Two ball bearings in a servo motor have to be kept in their housings by one common part, 20,000 a year. At the front it holds the outer ring of a 26 mm bearing against 78 N; that bearing's inner ring is 15.1 mm across and turns, as does a 14 mm shaft collar beside it. At the rear it backs a spring washer, 15.8 mm inside and 21.8 mm outside, which pushes with 34 N, and it lies in a 37.4 mm round recess. In both places there are three M2.5 threads on a 15.5 mm radius, 120 degrees apart.

A flat ring does both jobs, so it is stamped from 1 mm DC01 sheet and zinc-plated.

The 18 mm bore is the main choice. It leaves 1.45 mm round the front bearing's turning inner ring, yet still covers 4 mm of the front outer ring's side and 1.9 mm of the rear spring washer. A bore as wide as the washer would let it through.

The outside is 36.6 mm, which drops into the rear recess with 0.4 mm all round and leaves 1.35 mm of metal outside the 2.9 mm screw holes. At the front, 78 N makes 26 N a screw, and the holes lie only 2.5 mm outside the bearing's edge, so the plate bends over a short arm.

The part in build123d (millimetres):

```python
"""Bearing keeper."""

from math import cos, radians, sin
from build123d import *

def polar(r, angle):
    return r * cos(radians(angle)), r * sin(radians(angle))


CLEAR = {2: 2.2, 2.5: 2.9, 3: 3.4}
KEEPER_ID = 18
KEEPER_OD = 36.6
KEEPER_T = 1
KEEPER_R, KEEPER_ANGLES = 15.5, (45, 165, 285)
KEEPER_SCREWS = [polar(KEEPER_R, a) for a in KEEPER_ANGLES]
UP = (Align.CENTER, Align.CENTER, Align.MIN)


def tube(inside, outside, length):
    with BuildPart() as p:
        Cylinder(outside / 2, length, align=UP)
        Hole(inside / 2)
    return p.part


with BuildPart() as p:
    add(tube(KEEPER_ID, KEEPER_OD, KEEPER_T))
    with Locations(*KEEPER_SCREWS):
        Hole(CLEAR[2.5] / 2)

result = p.part
```
